A plate is wanted to hold the steering servo over its gear in a driverless truck. Datum: the steering axis and the plate's underside, with x toward the servo.

The servo stands on top at x = 122.5, shaft down. It has a 52 mm pilot, a 70 mm body, and four M5 threads on a 62 mm circle, at 45° to x. The gears mesh only if that distance is held closely. Two pillars carry the plate at x = 150, 45 mm to each side. They are 25 mm thick, with spigots of 15.98 mm, 4 mm long, and M10 screws from above.

The traction motor's flange, 83 mm in radius, turns about the axis and reaches 2 mm above the datum. On it rides a stop sector, 2 to 10 mm above the datum and 110 mm in radius, spanning 60.5° each side of −x. Your plate must halt it at ±95°, against 300 N m. Pinion force peaks at 3 kN. 100 a year.

The plate has two jobs: holding a centre distance and being struck. For the first, I mill the servo's pilot bore and both spigot seats in one set-up, so their spacing doesn't depend on the cut outline. The seats are 16 mm across and 4.5 deep, so the pillar's shoulder bears and not the spigot's tip. A 10 mm plate leaves 5.5 mm over each seat for the screw to clamp.

For the second, the flanks must meet the sector squarely. They point at the steering axis at 180 − 95 − 60.5 = 24.5° each side. The near edge is at x = 86, 3 mm clear of the turning flange, so about 14 mm of flank catches the sector. Farther out the plate runs parallel, 122 mm wide, around the pillars.

Laser-cut S235, zinc plated, is enough: the stop's 2.9 kN on 14 × 8 mm is 26 MPa.

CAD program (FreeCAD, mm):

```python
"""Servo plate. Its slanted flanks point at the steering axis, and meet the steering stop.

The origin is on the servo's axis at the plate's top face: 122.5 from the steering axis, and 10 above the underside.
"""

import math
import FreeCAD as App
import Part
from FreeCAD import Vector

FIT = 0.02
LEAD = 0.5  # lead-in chamfer
MODULE = 2.5
GEAR_TEETH = 80
PINION_TEETH = 18
PINION_X = MODULE * (GEAR_TEETH + PINION_TEETH) / 2
PILLAR_X = 150
PILLAR_Y = 45
SPIGOT_D = 16
SPIGOT_SEAT = 4.5
SERVO_PLATE_T = 10
SERVO_PCD = 62
SERVO_PILOT = 52
SERVO_PLATE_X = (86, 134, 168)
STOP_FLANK = 24.5
CLEAR = {3: 3.4, 4: 4.5, 5: 5.5, 6: 6.6, 8: 9, 10: 11, 12: 13, 16: 17.5}
SIDES = (1, -1)


def tan(degrees):
    return math.tan(math.radians(degrees))


def ring_of(diameter, count, start=0):
    return [(diameter / 2 * math.cos(a), diameter / 2 * math.sin(a)) for a in (math.radians(start + 360 * k / count) for k in range(count))]


def bore(diameter, depth, places):
    """Holes that go up from each place."""
    return [Part.makeCylinder(diameter / 2, depth, place) for place in places]


def lead_in(diameter, places):
    """Chamfers the mouths of bores."""
    return [Part.makeCone(diameter / 2 + LEAD, diameter / 2, LEAD, place) for place in places]


def outline(points, thickness):
    """A plate below z = 0 through points (x, y, radius), with round corners."""
    corners = [Vector(x, y, 0) for x, y, radius in points]
    solid = Part.Face(Part.makePolygon(corners + corners[:1])).extrude(Vector(0, 0, -thickness))
    for size in sorted({radius for x, y, radius in points}):
        middles = [Vector(x, y, -thickness / 2) for x, y, radius in points if radius == size]
        edges = [e for e in solid.Edges if any(e.CenterOfMass.distanceToPoint(m) < 0.01 for m in middles)]
        solid = solid.makeFillet(size, edges)
    return solid


SPIGOT_SEATS = [Vector(PILLAR_X - PINION_X, s * PILLAR_Y, -SERVO_PLATE_T) for s in SIDES]

near, knee, far = SERVO_PLATE_X
half = [(near, near * tan(STOP_FLANK), 2), (knee, knee * tan(STOP_FLANK), 10), (far, knee * tan(STOP_FLANK), 10)]
plate = outline([(x - PINION_X, s * y, r) for s in SIDES for x, y, r in half[::s]], SERVO_PLATE_T)

holes = bore(SERVO_PILOT + FIT, SERVO_PLATE_T, [Vector(0, 0, -SERVO_PLATE_T)])
holes += bore(CLEAR[5], SERVO_PLATE_T, [Vector(x, y, -SERVO_PLATE_T) for x, y in ring_of(SERVO_PCD, 4, 45)])
holes += bore(CLEAR[10], SERVO_PLATE_T, SPIGOT_SEATS)
holes += bore(SPIGOT_D, SPIGOT_SEAT, SPIGOT_SEATS)
holes += lead_in(SPIGOT_D, SPIGOT_SEATS)
for hole in holes:
    plate = plate.cut(hole)

result = plate.removeSplitter()
Part.show(result)
```
